Sill, floor, back and roof of an incubator's 60 °C chamber; 400 a year. In mm: x from the middle, y back from the cabinet's front, z up from the bench.

- Side walls close it at x ±236.7.
- Floor rests on a steel deck, z 177. Through it: 60 mm shaft housing at (0, 245), with four M4 screws on a 74 mm circle; more M4 at (±172, 73/417), (±105, 105/385), (±216, 99/391).
- Lid: inner face y 6; its seal needs 6 mm.
- Door switch in the sill, x 221, z 198: 14.8 body, 20 bezel. Wires leave through the floor at (220, 35). A sheet cover stands over both, from x 204 to the side wall, back to y 48 and up to z 212.
- Back, outer face y 513: M12 heater ends (x ±30, z 300), M4 earth (0, 300), 6 mm fan shaft (0, 583), its M4 screws (±22, 583), sensor leads (−200, 655).
- Roof: 3.5 mm screws, y 295, x 0/±218; shell above at z 674.5, from y 262.
- Nine 500 mL flasks may break. Arms reach over the sill.

Spilt culture must stay inside, so the tub should have as few seams as possible. One 1 mm stainless sheet, laser-cut, forms sill, floor, back and roof with three bends and a hem. That leaves the seams along the side walls and round the switch's cover to be welded tight, and the floor's holes to be sealed.

**Sill.** It stands 41 mm above the floor. One broken flask is 2 mm deep on 473 × 499 mm, and all nine together 19 mm. The height also fits the switch's 20 mm bezel below a 7 mm hem, which hides the cut edge from arms and stiffens it. The sill's front lies at y 12, which gives the lid's seal its 6 mm.

**Roof.** Its top is at z 672, so the chamber slides in with 2.5 mm to spare.

**Holes.** The housing gets 62 mm, 1 mm all round. M4 screws have 5 or 5.5 mm, as they must find threads in another part. The two wire holes are 14 mm, for grommets.

Of the floor's 18 holes, the one for wires lies under the switch's cover. So does the switch's own hole, which starts at z 190.5, while nine flasks fill the tub to z 197. The housing and all else that is screwed through the other 17 must be bedded in silicone sealant, or a spill runs out below.

The sheet keeps its protective film while it is cut and bent, and is passivated after welding.

The model, in FreeCAD:

```python
"""Liner. Sill, floor, back and roof of the chamber."""

import FreeCAD as App
import Part
from FreeCAD import Vector
from math import cos, radians, sin

X, Y, Z = Vector(1, 0, 0), Vector(0, 1, 0), Vector(0, 0, 1)


def on(point, normal=Z):
    """The place of a screw whose head bears at point and looks along normal."""
    return Vector(*point), normal


def grid(xs, ys):
    return [(x, y) for y in ys for x in xs]


def both(v):
    return -v, v


def ring(radius, count=4, start=45):
    return [(radius * cos(radians(start + 360 * i / count)), radius * sin(radians(start + 360 * i / count))) for i in range(count)]


TOP_Z = 695
KNEE_Z = 435
TOP_Y = TOP_Z - KNEE_Z  # the upper front slopes at 45 degrees
BROW_Y = TOP_Y + 2
LINER_T, LINER_X, SILL_Y, SILL_Z, DECK_Z, ROOF_Z = 1, 236.7, 12, 219, 177, 672
BACK_Y = 513
FLOOR_Z = DECK_Z + LINER_T
HEM, HEM_R = 7, 1  # on the sill's inner side
ROOF_SCREWS = [on((x, 295, ROOF_Z - LINER_T), -Z) for x in (-218, 0, 218)]
FLOOR_SCREWS = [on((x, y, FLOOR_Z)) for x, y in grid(both(216), (99, 391))]
AIR_Z = 583
FAN_X = 22
FAN_SCREWS = [on((x, BACK_Y - LINER_T, AIR_Z), -Y) for x in both(FAN_X)]
HEATER_X = 30
HEATER_Z = 300
GROMMET_HOLE, LEAD_X, LEAD_Z, WELL = 14, -200, 655, (220, 35)
GROMMETS = [on((LEAD_X, BACK_Y - LINER_T, LEAD_Z), Y), on((*WELL, DECK_Z))]
DOOR_SWITCH = on((221, SILL_Y, 198), -Y)
AXIS_Y = 245
HOUSING_D = 60
HOUSING_SCREWS = ring(37)
SUPPORTS = grid(both(172), both(172))
GUIDE_SCREWS = grid(both(105), both(140))
EARTH = on((0, BACK_Y, HEATER_Z), Y)


def holes(places, d, depth=5):
    """Cylinders that reach depth to each side of their places."""
    return [Part.makeCylinder(d / 2, 2 * depth, point - normal * depth, normal) for point, normal in places]


def at(y, z):
    """A point of the section, which lies at the liner's left end."""
    return Vector(-LINER_X, y, z)


def bent(points, r):
    """The edges of a run of lines with square corners, rounded to r."""
    edges, start = [], points[0]
    for a, b, c in zip(points, points[1:], points[2:]):
        u, v = (a - b).normalize(), (c - b).normalize()
        middle = b + (u + v) * (r * (1 - cos(radians(45))))
        edges.append(Part.LineSegment(start, b + u * r).toShape())
        edges.append(Part.Arc(b + u * r, middle, b + v * r).toShape())
        start = b + v * r
    edges.append(Part.LineSegment(start, points[-1]).toShape())
    return edges


r = HEM_R + LINER_T
fold_y, fold_z = SILL_Y + r, SILL_Z - r  # the centre of the hem's fold
t = LINER_T

outer = [at(SILL_Y, fold_z), at(SILL_Y, DECK_Z), at(BACK_Y, DECK_Z), at(BACK_Y, ROOF_Z), at(BROW_Y, ROOF_Z)]
inner = [at(BROW_Y, ROOF_Z - t), at(BACK_Y - t, ROOF_Z - t), at(BACK_Y - t, FLOOR_Z), at(SILL_Y + t, FLOOR_Z), at(SILL_Y + t, fold_z)]
hem = [at(fold_y + HEM_R, fold_z), at(fold_y + HEM_R, SILL_Z - HEM), at(fold_y + r, SILL_Z - HEM), at(fold_y + r, fold_z)]

edges = bent(outer, 2 * t)
edges.append(Part.LineSegment(outer[-1], inner[0]).toShape())
edges += bent(inner, t)
edges.append(Part.Arc(inner[-1], at(fold_y, fold_z + HEM_R), hem[0]).toShape())
edges += [Part.LineSegment(a, b).toShape() for a, b in zip(hem, hem[1:])]
edges.append(Part.Arc(hem[-1], at(fold_y, fold_z + r), outer[0]).toShape())
section = Part.Face(Part.Wire(edges))
liner = section.extrude(X * (2 * LINER_X))

cuts = holes([on((0, AXIS_Y, FLOOR_Z))], HOUSING_D + 2)
cuts += holes([on((x, AXIS_Y + y, FLOOR_Z)) for x, y in HOUSING_SCREWS + SUPPORTS + GUIDE_SCREWS], 5.5)
cuts += holes(FLOOR_SCREWS + FAN_SCREWS, 5)
cuts += holes([DOOR_SWITCH], 15)
cuts += holes([on((x, BACK_Y, HEATER_Z), Y) for x in both(HEATER_X)], 12.6)
cuts += holes([on((0, BACK_Y, AIR_Z), Y)], 8)
cuts += holes(GROMMETS, GROMMET_HOLE)
cuts += holes(ROOF_SCREWS, 4.5)
cuts += holes([EARTH], 4)

result = liner.cut(cuts)
Part.show(result)
```
